When a robotic mower drives into its dock, two sprung jaws grip two upright contacts on its nose and charge it. This is one of those contacts, used on both sides.

Datum: the middle of the slot it stands in, level with the flat underside of its plastic holder.
- The slot runs fore and aft, 2.3 mm wide and 30.6 mm long.
- The holder's top slopes: about 12 mm up at the slot's front end, 26 mm at its rear.
- The jaw needs metal 2 mm thick, at least 10 mm proud of the holder near the front.
- One 2.9 mm screw, 15 mm to the side and 6 mm behind the datum, comes from below and must hold the contact. The wire is soldered on.
- 7 A, for hours.
- Rain, fertiliser, and several dockings a day.
- 40,000 a year.

The jaw fixes the thickness at 2 mm, and the screw sits 15 mm to one side, so the part is a flat fin with a foot bent out at a right angle. That can be pierced, trimmed, bent and cut off in one progressive die.

I choose brass C260, which bends without cracking and conducts well, and plate it with nickel against rain and rubbing. Ammonia from fertiliser can crack this brass where bending has left it under stress, and plating has pores, so the bent parts are stress-relieved at about 260 °C for an hour before they are plated. The foot is 12 mm wide, and its screw hole leaves 8.8 × 2 = 17.6 mm² for the 7 A, about 0.4 A/mm², so it stays cool.

The fin is 30 mm long and fills the slot, which keeps it from twisting. It rises to 28 mm above the datum and stands nearly 13 mm proud at its tallest, near the front. Its front corner is sloped to lead into the jaw. Toward the rear it drops almost to the holder's surface.

The bend has a 2 mm inside radius, equal to the thickness. A 3.2 mm hole in the foot takes the screw, and the wire is soldered to the foot beside it.

The part in CadQuery (millimetres):

```python
"""Charging blade. 2 mm brass: an upright fin, and a foot that a screw from below clamps against the holder's underside.
That underside is at z = -2.5, so z = 0 lies 2.5 mm above the datum; y runs toward the rear."""

import cadquery as cq

SMALL = (2.9, 9.5, 5.5, 2.3, 6, 3.2)
CONTACT_SCREWS = [(15, 6), (-15, 6)]
FIN, FOOT = [(-15, 0.5), (15, 0.5), (15, 24), (7, 20.5), (3, 20.5), (0, 25.5), (-8, 25.5), (-15, 16.5)], (21, 12)

fin = (
    cq.Workplane("YZ")
    .polyline(FIN)
    .close()
    .extrude(1, both=True)
    .edges("|X")
    .edges(cq.selectors.BoxSelector((-2, 2, 20), (2, 8, 21)))
    .fillet(1)
    .edges("|X and >Z")
    .fillet(1.5)
)

foot = (
    cq.Workplane("XZ", origin=(0, FOOT[1], 0))
    .moveTo(3, -2.5)
    .lineTo(FOOT[0], -2.5)
    .lineTo(FOOT[0], -4.5)
    .lineTo(3, -4.5)
    .tangentArcPoint((-1, -0.5), relative=False)
    .lineTo(-1, 1)
    .lineTo(1, 1)
    .lineTo(1, -0.5)
    .tangentArcPoint((3, -2.5), relative=False)
    .close()
    .extrude(FOOT[1])
)

screw_hole = (
    cq.Workplane("XY", origin=(0, 0, -5))
    .pushPoints(CONTACT_SCREWS[:1])
    .circle(SMALL[5] / 2)
    .extrude(3)
)

blade = fin.union(foot).cut(screw_hole)

result = blade
```
